An air hose runs along the outside of a robot's upper arm and must not flap or chafe as the arm swings.

- The arm is a smooth aluminium tube, 108 mm across. It may not be drilled.
- The hose wears a spiral wrap, 9.6 mm across. Its axis runs parallel to the tube, 13 mm off the surface.
- A hook-and-loop strap, 22 mm wide and 2 mm thick, goes round the tube to hold the clip.
- People work within reach, so no sharp corners on the outside.
- The clip must not rock on the tube when the hose tugs sideways.
- 300 a year, in the colour of the arm's covers.

The strap does the holding, so the clip only has to sit firmly under it. I make a saddle 40 mm long and 26 mm wide, hollowed to the tube's 54 mm radius.

A slot 23.2 mm long and 2.6 mm high takes the strap across the saddle. The bar beneath it is 2.5 mm thick, and the strap presses this bar on the tube. Between the slot and the hose's eye there is 2.8 mm of material.

The hose runs in a closed 10.2 mm eye, so it cannot jump out; the price is that it must be threaded through. An eye of 9.6 mm would have no play on the wrap, and printed nylon can come out 0.3 mm tight. With 0.6 mm added, 0.3 mm of play is left even then, and 1.9 mm of wall stands above the eye. The body narrows from 26 to 14 mm toward the top, and its outer corners are rounded by 4 mm. That rounds only four edges along the tube. The outer edges of both end faces, and the slot's upper lip on each flank, would stay sharp, which the brief forbids, so they get a 1 mm round. The eye's mouths get 0.5 mm, to spare the wrap. The edges that sit on the tube stay square, and so do the other edges of the slot's mouths, which lie under the strap or close beside it.

The slot crosses under the eye, which would need slides in a mould. Printed in nylon powder and dyed, 300 a year need no tool.

The part in FreeCAD (millimetres):

```python
"""Upper arm hose clip. A saddle with a slot for the strap and an eye for the hose; x points away from the tube, z along it."""

from math import acos, cos, sin
import FreeCAD as App
import Part
from FreeCAD import Vector

UPPER_D = 108
STRAP_W, STRAP_T, CLIP_BAR, CLIP_HOSE = 22, 2, 2.5, 13
WRAP_D, EYE_PLAY = 9.6, 0.6  # the hose is threaded through, and printed nylon can come out 0.3 tight


def make_strap(d, play=0):
    """Hook-and-loop webbing round the tube and over the clip's bar."""
    h = STRAP_W / 2 + play
    loops = []
    for r in (d / 2 + STRAP_T + play, d / 2):
        corner = Vector(r + CLIP_BAR, 9, 0)
        t = acos(corner.x / corner.Length) + acos(r / corner.Length)
        low = Vector(r * cos(t), -r * sin(t), -h)
        high = Vector(r * cos(t), r * sin(t), -h)
        arc = Part.Arc(high, Vector(-r, 0, -h), low).toShape()
        lines = Part.makePolygon([low, Vector(corner.x, -corner.y, -h), Vector(corner.x, corner.y, -h), high])
        loops.append(Part.Face(Part.Wire([arc] + lines.Edges)).extrude(Vector(0, 0, 2 * h)))
    return loops[0].cut(loops[1])


d = UPPER_D

r = d / 2
points = [(r - 3, -13), (r + 7, -13), (r + CLIP_HOSE + 7, -7), (r + CLIP_HOSE + 7, 7), (r + 7, 13), (r - 3, 13)]
outline = Part.makePolygon([Vector(x, y, -20) for x, y in points + points[:1]])
clip = Part.Face(outline).extrude(Vector(0, 0, 40))
clip = clip.makeFillet(4, [e for e in clip.Edges if e.BoundBox.ZLength > 1 and e.CenterOfMass.x > r])
clip = clip.cut(Part.makeCylinder(r, 40, Vector(0, 0, -20)))
clip = clip.makeFillet(1, [e for e in clip.Edges if abs(e.CenterOfMass.z) > 19.9 and e.CenterOfMass.x > r + 1])  # all but the edges on the tube

eye_r = (WRAP_D + EYE_PLAY) / 2
clip = clip.cut(Part.makeCylinder(eye_r, 40, Vector(r + CLIP_HOSE, 0, -20)))
clip = clip.makeFillet(0.5, [e for e in clip.Edges if isinstance(e.Curve, Part.Circle) and abs(e.Curve.Radius - eye_r) < 1e-4])  # the eye's mouths

clip = clip.cut(make_strap(d, 0.6))
clip = clip.makeFillet(1, [e for e in clip.Edges if e.BoundBox.ZLength > 1 and abs(e.CenterOfMass.y) > 12 and r + 2 < e.CenterOfMass.x < r + 5])  # the slot's upper lips

result = clip
Part.show(result)
```
